Main frame of a small four-wheel field robot; 50 a year. Datum: ground, midway between the wheels; x forward, z up. Sizes in mm.

- Carries 43 kg in all, over rough ground and in rain.
- Four axle housings: axes at x ±140.5, z 127. Each has a 50 spigot and an 84 flange that seats at y ±100, with four M6 on a 70 circle. Left front and right rear slide ±1.5 along x.
- Two motor brackets on the floor inside, four M6 each from below: x −202.1 ±24 at y −2 and 18; x 78.9 ±24 at y 2 and −18. Both slide ±1.5 along x.
- Three deck supports, 194 wide, fit inside: M5 at z 194, x −124, 28 and 128, each ±10.
- Two end plates, 194 wide, are welded in between the walls and onto the floor, their outer faces at x −248 and 213. Four battery guides are welded to the floor around x −50, y 0.
- Fenders and an electronics tray rest at z 212, y ±113: 2.9 tapping screws at x −200, −60, 50, 195; M4 at x −170, −20, 80.
- Body panels leave y ±123 free. Ground clearance at least 60.

Everything hangs on two side walls, a floor and two ledges, and one folded sheet gives all of them. I take 3 mm aluminium 5052, laser cut and bent to a hat section 465 long: a trough 200 wide and 136 deep, with flanges turned out to y ±122 for the fenders and tray. Laser and press brake need no tooling of their own.

The floor's underside lies at z 76. The outer bend ends at z 82, so the 84 flanges, which reach down to z 85, sit on flat wall.

Two axle openings are round, 50.3 across. The two for the sliding housings are 3 longer, and the motor brackets' holes are slots with the same travel. An M6 thread would have only three turns in this sheet, so the axle screws get 8.7 holes for pressed-in nuts. Four 6 mm holes near the floor's corners let rain out.

The model, in build123d:

```python
"""Hull."""

import math
from build123d import *

ADD = Mode.ADD
CUT = Mode.SUBTRACT
HANGING = (Align.CENTER, Align.CENTER, Align.MAX)
CLEARANCE = {3: 3.4, 4: 4.5, 5: 5.5, 6: 6.6, 8: 9.0}  # ISO 273 medium
CLINCH = {3: (4.2, 6.3, 1.5), 4: (5.4, 7.9, 2), 5: (6.4, 8.7, 2), 6: (8.7, 11, 4)}  # self-clinching nuts: shank, body, height


def polar(diameter, count, start=0.0):
    """Points on a bolt circle."""
    return around(diameter, [start + k * 360 / count for k in range(count)])


def around(diameter, angles, centre=(0, 0)):
    return [(centre[0] + diameter / 2 * math.cos(math.radians(a)), centre[1] + diameter / 2 * math.sin(math.radians(a))) for a in angles]


def grid(us, vs):
    return [(u, v) for u in us for v in vs]


def both(v):
    return (-v, v)


def shifted(points, by):
    return [(p[0] + by[0], p[1] + by[1], *p[2:]) for p in points]


chain_pitch = 9.525
wheelbase = 29.5 * chain_pitch  # 78 links
axle_x = wheelbase / 2
motor_behind = 61.6  # each gearmotor lies so far behind the axle that it drives: 30 links
tyre_d = 254
axle_z = tyre_d / 2
housing_screws, chain_take_up = polar(70, 4, 45), 1.5  # idle axles and gearmotors slide so far each way to set their chains
motor_x = {1: -axle_x - motor_behind, -1: axle_x - motor_behind}  # on the left and on the right
hull_rear, hull_front, hull_half, hull_bottom, hull_top, hull_sheet = -250, 215, 100, 76, 212, 3
hull_floor, hull_inside, flange_half = hull_bottom + hull_sheet, hull_half - hull_sheet, 122
flange_line = 113  # row of holes in the hull's flanges
fender_screws_x, mount_x = (-200, -60, 50, 195), (-170, -20, 80)
hull_drains = grid((-200, 196), both(78))
bracket_screws = grid(both(24), (-2, 18))
member_x = (-124, 28, 128)
member_screw_z = 194
member_screws_x = both(10)


def outline(corners):
    """A face through corners (u, v), or (u, v, radius) where they are rounded."""
    face = Face(Wire.make_polygon([Vector(c[0], c[1]) for c in corners]))
    for u, v, radius in (c for c in corners if len(c) > 2):
        face = face.fillet_2d(radius, [face.vertices().sort_by_distance((u, v, 0))[0]])
    return face if face.normal_at().Z > 0 else -face


def belt(arcs):
    """A face of arcs (u, v, radius) and their common tangents, counter-clockwise; a negative radius is hollow."""
    runs = []
    for (u, v, r), (u2, v2, r2) in zip(arcs, arcs[1:] + arcs[:1]):
        heading = math.atan2(v2 - v, u2 - u) - math.asin((r2 - r) / math.hypot(u2 - u, v2 - v))
        out = Vector(math.sin(heading), -math.cos(heading))
        runs.append((Vector(u, v) + out * r, Vector(u2, v2) + out * r2))
    edges = []
    for (start, end), (following, _) in zip(runs, runs[1:] + runs[:1]):
        edges += [Edge.make_line(start, end), Edge.make_tangent_arc(end, (end - start).normalized(), following)]
    return Face(Wire(edges))


def disc(diameter, at=(0, 0)):
    return Face(Wire.make_circle(diameter / 2, Plane((*at, 0))))


def slot(a, b, width):
    return belt([(*a, width / 2), (*b, width / 2)])


def pad(sketch, axis, start, end, mode=ADD):
    """Extrudes along x a sketch in (y, z), along y one in (x, z), along z one in (x, y), or along a plane's normal."""
    start, end = sorted((start, end))
    if axis == "y":
        axis, start, end = Plane.XZ, -end, -start
    plane = {"x": Plane.YZ, "z": Plane.XY}[axis] if isinstance(axis, str) else axis
    return extrude(plane.offset(start) * sketch, end - start, dir=plane.z_dir, mode=mode)


def spots(axis, level, points, side=1):
    """Places on a face, each with its z pointing out of that face."""
    k = "xyz".index(axis)
    way = tuple(side * (i == k) for i in range(3))
    return [Plane((*p[:k], level, *p[k:2]), z_dir=way).location for p in points]


def holes(places, diameter, depth, mode=CUT):
    with Locations(*places):
        Cylinder(diameter / 2, depth, align=HANGING, mode=mode)


def cleared(places, size, depth):
    holes(places, CLEARANCE[size], depth)


def bent(points, thickness, radius=None):
    """Section of a bent sheet: its middle line through points, the bends at a radius or at one thickness inside."""
    line = [Vector(*p) for p in points]
    ways = [(b - a).normalized() for a, b in zip(line, line[1:])]
    sides = ([], [])
    for k, p in enumerate(line):
        before, after = ways[max(k - 1, 0)], ways[min(k, len(ways) - 1)]
        turn = before.cross(after).Z
        left = Vector(0, 0, 1).cross(before + after if turn else before) * (thickness / 2)
        for side, sign in zip(sides, (1, -1)):
            q = p + left * sign
            side.append((q.X, q.Y, (radius or thickness) + (0 if turn * sign > 0 else thickness)) if turn else (q.X, q.Y))
    return outline(sides[0] + sides[1][::-1])


hull_section = [(-flange_half, hull_top - hull_sheet / 2), (-hull_half + hull_sheet / 2, hull_top - hull_sheet / 2), (-hull_half + hull_sheet / 2, hull_bottom + hull_sheet / 2)]
hull_section += [(-y, z) for y, z in reversed(hull_section)]
drive_floor_screws = [(motor_x[side] + x, side * y) for side in (-1, 1) for x, y in bracket_screws]
leg_screws = [(x + dx, member_screw_z) for x in member_x for dx in member_screws_x]
axle_holes = [(x, axle_z) for x in both(axle_x)]
housing_holes = [p for at in axle_holes for p in shifted(housing_screws, at)]

with BuildPart() as part:
    pad(bent(hull_section, hull_sheet), "x", hull_rear, hull_front)
    for side in (-1, 1):
        idle = [(side * axle_x + shift, axle_z) for shift in both(chain_take_up)]
        pad(slot(*idle, 50.3) + disc(50.3, (-side * axle_x, axle_z)), "y", side * hull_inside, side * hull_half, CUT)
        holes(spots("y", side * hull_half, housing_holes, side), CLINCH[6][0], hull_sheet)
        cleared(spots("y", side * hull_half, leg_screws, side), 5, hull_sheet)
    cleared(spots("z", hull_top, grid(fender_screws_x, both(flange_line))), 3, hull_sheet)
    cleared(spots("z", hull_top, grid(mount_x, both(flange_line))), 4, hull_sheet)
    for x, y in drive_floor_screws:
        pad(slot((x - chain_take_up, y), (x + chain_take_up, y), CLEARANCE[6]), "z", hull_bottom, hull_floor, CUT)
    holes(spots("z", hull_floor, hull_drains), 6, hull_sheet)

result = part.part
```
